Inside a small drone, this part separates the battery from the electronics above and stops the battery at its front end. Datum: body origin, x left, y aft, z up, mm.

- Battery: 33.4 wide, z 16.7 to 35.1, slides in from the tail and stops at y −38.6. A hard landing drives it forward with 3.5 N.
- Bought battery plug: snaps into a 12.8 x 3.6 window in a 1.2 panel, centred at x −7, z 26.
- Flight board: screws at (±13.6, −28.5) and (±13.6, 23.5), thread 1.7 x 3.4; its grommets rest at z 39.9.
- Satellite module, 18 x 18, taped down at (0, 37.4).
- Shell bosses: (±15.4, −43.8), top z 21.2, screwed from above; (±23, 41.5), a gap from z 26.6 to 27.6 between upper and lower boss.
- Shell ribs reach in to x ±16.9, up to z 28. Lead fences: x ±16.9 to ±18.2, y 19.8 to 30.4, up to z 36.
- Yearly need: 60,000.

One ABS moulding does it: a 1.2 mm roof over the battery with a bulkhead at its front end. The bulkhead is the battery's stop and the plug's panel, so plug and stop cannot drift apart. A slide forms the plug's window; the rest draws vertically.

The sides reach only 3 mm below the roof's underside. That stiffens the roof and stays above the shell's ribs. Two legs at the tail go lower and end in 1 mm ears, which the shell bosses clamp, so the rear needs no screws of its own. The front feet take one screw each.

Posts 2.3 mm high carry the flight board. With the roof they give 3.5 mm of plastic, so the 3.4 mm threads end inside it, clear of the battery. Two low ribs locate the satellite module, and notches clear the lead fences. Three 24 x 12 mm windows in the roof save about 1.1 g.

The part in CadQuery (millimetres):

```python
"""Deck."""

import math
import cadquery as cq

WALL, RIB, DRAFT = 1.2, 1.0, 1.0
PILOT = 1.35
CLEAR = 2.0
BOSS = 3.8
SEAT = 1.2  # plastic under a screw's head
FENCE = (16.9, 18.2, 19.8, 30.4)
TAIL_SCREW = (23, 41.5)
EAR_Z = 26.6
PACK_Y = (-38.6, 56.5)
PLUG_AT = (-7, 26)
PLUG = (12.8, 3.6, 3.2)
DECK_Z, DECK_HALF, DECK_END, DECK_FOOT_Z, DECK_SCREW = 36.4, 18.2, 47, 21.2, (15.4, -43.8)
FLIGHT_Z = 41.8
FLIGHT_SCREWS = [(x, y) for x in (-13.6, 13.6) for y in (-28.5, 23.5)]
GROMMET_H = 1.9
GPS, GPS_Y = (18, 18, 6.5), 37.4
DECK_WINDOW = (24, 12)
DECK_WINDOW_Y = (-19.5, -2.5, 14.5)


def tan(angle):
    return math.tan(math.radians(angle))


def level(z):
    return cq.Workplane("XY", origin=(0, 0, z))


def prism(z, x0, x1, y0, y1, height, draft=0):
    """An extrusion that narrows by its draft as it leaves the plane."""
    width, length = x1 - x0, y1 - y0
    base = cq.Workplane("XY", origin=((x0 + x1) / 2, (y0 + y1) / 2, z)).rect(width, length)
    if not draft:
        return base.extrude(height)
    shrink = 2 * abs(height) * tan(draft)
    return base.workplane(offset=height).rect(width - shrink, length - shrink).loft(ruled=True)


def twin(shape):
    """A feature of the left side, with its mirror image."""
    return shape.mirror("YZ", union=True)


def bulkhead_y():
    return PACK_Y[0] - WALL


def deck_relief():
    """What is open in the deck's sides, round the two legs."""
    skirt, y = DECK_Z - 3, TAIL_SCREW[1]
    edge = [
        (PACK_Y[0] + 1, DECK_FOOT_Z - 1),
        (PACK_Y[0] + 3, skirt),
        (y - 3.4, skirt),
        (y - 2.8, EAR_Z),
        (y + 2.8, EAR_Z),
        (y + 3.4, skirt),
        (90, skirt),
        (90, DECK_FOOT_Z - 1),
    ]
    return cq.Workplane("YZ", origin=(-60, 0, 0)).polyline(edge).close().extrude(120)


top, front, post = DECK_Z + WALL, bulkhead_y(), FLIGHT_Z - GROMMET_H

# shell
deck = (
    prism(top, 0.1 - DECK_HALF, DECK_HALF - 0.1, front, DECK_END, DECK_FOOT_Z - top, -0.6)
    .cut(prism(DECK_Z, WALL - DECK_HALF, DECK_HALF - WALL, PACK_Y[0], DECK_END + 1, -16, -0.6))
    .cut(deck_relief())
)

# feet and ears
foot = prism(DECK_FOOT_Z, DECK_SCREW[0] - 3.4, DECK_SCREW[0] + 2.6, DECK_SCREW[1] - 2.6, front + 0.5, SEAT)
ear = prism(EAR_Z, DECK_HALF - 0.6, TAIL_SCREW[0] + 2.4, TAIL_SCREW[1] - 2.6, TAIL_SCREW[1] + 2.6, RIB)
deck = deck.union(twin(foot)).union(twin(ear))

# posts for the flight controller, ribs beside the GPS
post_h, post_r = post - top + 0.2, (BOSS + 0.8) / 2
boss = cq.Solid.makeCone(post_r, post_r - post_h * tan(DRAFT), post_h)
posts = level(top - 0.2).pushPoints(FLIGHT_SCREWS).eachpoint(lambda loc: boss.moved(loc))
ribs = (
    level(top - 0.2)
    .pushPoints([(side * (GPS[0] / 2 + 0.7), GPS_Y) for side in (1, -1)])
    .rect(RIB, 12)
    .extrude(2.2)
)
deck = deck.union(posts).union(ribs)

# screw holes
pilots = level(post).pushPoints(FLIGHT_SCREWS).circle(PILOT / 2).extrude(-5)
foot_hole = level(DECK_FOOT_Z - 1).center(*DECK_SCREW).circle(CLEAR / 2).extrude(3)
ear_hole = level(EAR_Z - 1).center(*TAIL_SCREW).circle(CLEAR / 2).extrude(3)
deck = deck.cut(pilots).cut(twin(foot_hole)).cut(twin(ear_hole))

# round the fence
deck = deck.cut(twin(prism(DECK_Z - 4, FENCE[0] - 0.3, 22, FENCE[2] - 0.3, FENCE[3] + 0.3, 6, -DRAFT)))

# windows
windows = (
    level(DECK_Z - 1)
    .pushPoints([(0, y) for y in DECK_WINDOW_Y])
    .rect(*DECK_WINDOW)
    .extrude(3)
    .edges("|Z")
    .fillet(2)
)
plug_window = (
    cq.Workplane("XZ", origin=(0, front + 2, 0))
    .center(*PLUG_AT)
    .rect(PLUG[0], PLUG[1])
    .extrude(3)
)
deck = deck.cut(windows).cut(plug_window)

result = deck
```
